In a changeover relay, each fixed contact joins a silver facing to a brass post and carries the current between them. A relay holds eight, so 8,000,000 are needed a year.
- Post: 2.6 mm wide and 0.5 mm thick, with a 1.5 mm hole.
- Facing: fine silver, 2.4 mm across and 0.35 mm thick. Its crown stands 0.7 mm in front of the post's front face.
- Posts of neighbouring circuits are 1.8 mm apart, so nothing may stand out past the post's width.
- Behind the post's rear face, 1.4 mm is free.
- It carries 3 A at 240 V AC for 100,000 operations, under a contact force of about 0.14 N.
- It is never retightened. Cost decides between solutions that work.

Eight million a year, and a joint that must stay tight without service, point to a cold-headed rivet. Copper ETP conducts well and is soft enough to spread in a brass post. Silver is then needed only in the facing.

The front head is 2.4 mm across, so it backs the whole facing and stays inside the 2.6 mm post. It is 0.35 mm thick, which with 0.35 mm of silver puts the crown at 0.7 mm.

The shank fills the 1.5 mm hole. Its section is 1.77 mm², so 3 A gives 3 / 1.77 = 1.7 A/mm².

Behind the post, the shank is spread into a head 2.0 mm across and 0.35 mm thick. It overlaps the hole's edge by (2.0 - 1.5) / 2 = 0.25 mm all round and takes up about 0.6 mm of extra shank. That leaves about 1 mm free behind it.

The part in CadQuery (millimetres):

```python
"""Fixed contact."""

import cadquery as cq

BLADE_T = 0.5
CONTACT_D = 2.4
FACING_H = 0.35
FIXED_H = 0.7
RIVET_HOLE, RIVET_D, RIVET_H = 1.5, 2.0, 0.35

result = (
    cq.Workplane("XY")
    .workplane(offset=-BLADE_T - RIVET_H)
    .circle(RIVET_D / 2)
    .extrude(RIVET_H)
    .faces("<Z")
    .edges()
    .fillet(0.2)
    .union(cq.Workplane("XY").workplane(offset=-BLADE_T).circle(RIVET_HOLE / 2).extrude(BLADE_T))
    .union(cq.Workplane("XY").circle(CONTACT_D / 2).extrude(FIXED_H - FACING_H))
)
```
